- Bed of a screw-driven slide; one design serves two slides, stacked crosswise.
- Datum: rail seat plane, mid-rail; x toward the motor. Screw axis at z 6.5.
- Rails: 12 x 200 mm at y ±26.5, M3 at 25 mm pitch.
- Bearing blocks: on the seat plane from x ±101 outward, M4 at (±106, ±22), bosses of 10 mm radius.
- Coupling: 9.5 mm radius, x 120 to 145. Nut: 24 mm wide, down to z -1.5.
- Motor plate: at x 147, M4 at y ±33.5, z -4.
- Support below: M4 at y ±16, dowels at y 0; x ±26.5 for one slide, 45 and 85 for the other.
- Key access through the bed: (57, -8), (73, -8).
- Either side: switch, M3 at x 79 and 91, z -3.5; clip, M4 at x 124, z -3.
- Load: 53 N, 87 mm off the mount's centre; 400 N stall thrust.
- Two a year.

Parallel rails matter most. The bed is milled from 6061-T6 plate with both seats and two outer shoulders, 2 mm high and 65 mm apart, in one set-up. Each rail is pushed against its shoulder.

The bed is 8 mm thick under the rails. A 2 mm trough clears the nut by 0.5 mm. Bosses and coupling reach 3 mm or more below the seat, deeper than the trough, so 26 mm wide notches open both ends from x ±91.

Both mounting patterns are in every bed, with heads sunk 4.4 mm. Switch and clip threads are on both sides. That makes the two slides' beds identical, at the cost of a few unused holes. Two 9.5 mm holes admit the key to the screws beneath.

The part in CadQuery (millimetres):

```python
"""Slide base. Here z = 0 is the underside; the rail seat plane, the brief's datum, is at z = 8."""

import cadquery as cq


def both(v, about=0):
    return [about - v, about + v]


def grid(xs, ys):
    return [(x, y) for x in xs for y in ys]


def row(pitch, count, about=0):
    return [about + pitch * (k - (count - 1) / 2) for k in range(count)]


PITCH = {3: 0.5, 4: 0.7, 5: 0.8, 6: 1, 8: 1.25}
CLEAR = {3: 3.4, 4: 4.5, 5: 5.5, 6: 6.6, 8: 9}
CBORE = {3: 6, 4: 8, 5: 10, 6: 11, 8: 15}
DOWEL_SLIP = 4.03
SMALL_GUIDE = {"length": 200, "rail_w": 12, "pitch": 25}  # miniature rail, size 12
NUT_SCREWS = grid([-8], both(8))
CORNER_R = 3
POCKET_R = 6
SLIDE_W = 84
SLIDE_T = 10
BED_Z = 8
SLIDE_RAIL_Y = 26.5
STATION, STATION_T, SLIDE_END, NOTCH_X = 101, 10, 147, 91
SLIDE_NOSE = -STATION - STATION_T
BED_W = 2 * SLIDE_RAIL_Y + SMALL_GUIDE["rail_w"]
WING_SCREW_Y = 22
TROUGH_W, TROUGH, NUT_WAY = 26, 2, 9.5  # clears the nut; ways for a key to the screws of the nut below
CROSS_PITCH, REACH_PITCH, OVERHANG, MOUNT_Y, MOUNT_SINK = 53, 40, 65, 16, 4.4
MOUNT_ROWS = both(CROSS_PITCH / 2) + both(REACH_PITCH / 2, OVERHANG)
MOTOR_PLATE_Y = 33.5
SENSOR_HOLES = both(6)
SENSOR_FOOT = 4.5
SENSOR_X = 85
SLIDE_CLIP_X = 124


def top(z):
    return cq.Workplane("XY", origin=(0, 0, z))


def sunk(body, face, points, d, depth, out=1):
    """Flat-bottomed holes from a face; out = -1 where the face looks against its plane's normal."""
    return body.cut(face.pushPoints(points).circle(d / 2).extrude(-out * depth))


def tapped(body, face, points, size, depth, out=1):
    """Blind threads, drilled three pitches deeper."""
    body = sunk(body, face, points, size, depth, out)
    return sunk(body, face, points, size - PITCH[size], depth + 3 * PITCH[size], out)


def rail_holes(guide):
    return row(guide["pitch"], guide["length"] // guide["pitch"])


BED_RAIL_HOLES = [(x, y) for y in both(SLIDE_RAIL_Y) for x in rail_holes(SMALL_GUIDE)]
BED_WING_HOLES = grid(both(STATION + STATION_T / 2), both(WING_SCREW_Y))
BED_MOUNTS = grid(MOUNT_ROWS, both(MOUNT_Y))
BED_NUT_WAYS = [(OVERHANG + y, x) for x, y in NUT_SCREWS]
BED_END_HOLES = grid(both(MOTOR_PLATE_Y), [BED_Z / 2])
BED_SENSOR_HOLES = grid([SENSOR_X + u for u in SENSOR_HOLES], [SENSOR_FOOT])
BED_CLIP_HOLE = (SLIDE_CLIP_X, SLIDE_T / 2)
BED_END_THREAD, BED_SIDE_THREAD = 12, 7

length = SLIDE_END - SLIDE_NOSE
base = (
    cq.Workplane("XY", origin=(SLIDE_NOSE + length / 2, 0, 0))
    .rect(length, SLIDE_W)
    .extrude(SLIDE_T)
    .edges("|Z")
    .fillet(CORNER_R)
)
notch = cq.Workplane("XY").rect(length, TROUGH_W).extrude(SLIDE_T).edges("|Z").fillet(POCKET_R)
for x in both(NOTCH_X + length / 2):  # room for bosses and coupling
    base = base.cut(notch.translate((x, 0, 0)))
# the rails lie against the bed's shoulders
base = base.cut(top(BED_Z).rect(2 * length, BED_W).extrude(SLIDE_T))
base = base.cut(top(BED_Z).rect(2 * length, TROUGH_W).extrude(-TROUGH))

base = sunk(base, top(BED_Z), BED_NUT_WAYS, NUT_WAY, BED_Z)
base = sunk(base, top(BED_Z), BED_RAIL_HOLES, 3, BED_Z)
base = sunk(base, top(BED_Z), BED_WING_HOLES, 4, BED_Z)
base = sunk(base, top(BED_Z), BED_MOUNTS, CLEAR[4], BED_Z)
base = sunk(base, top(BED_Z), BED_MOUNTS, CBORE[4], MOUNT_SINK)
base = sunk(base, top(BED_Z), grid(MOUNT_ROWS, [0]), DOWEL_SLIP, BED_Z)
base = tapped(base, cq.Workplane("YZ", origin=(SLIDE_END, 0, 0)), BED_END_HOLES, 4, BED_END_THREAD)
for side in (-1, 1):
    flank = cq.Workplane("XZ", origin=(0, -side * SLIDE_W / 2, 0))
    base = tapped(base, flank, BED_SENSOR_HOLES, 3, BED_SIDE_THREAD, side)
    base = tapped(base, flank, [BED_CLIP_HOLE], 4, BED_SIDE_THREAD, side)

result = base
```
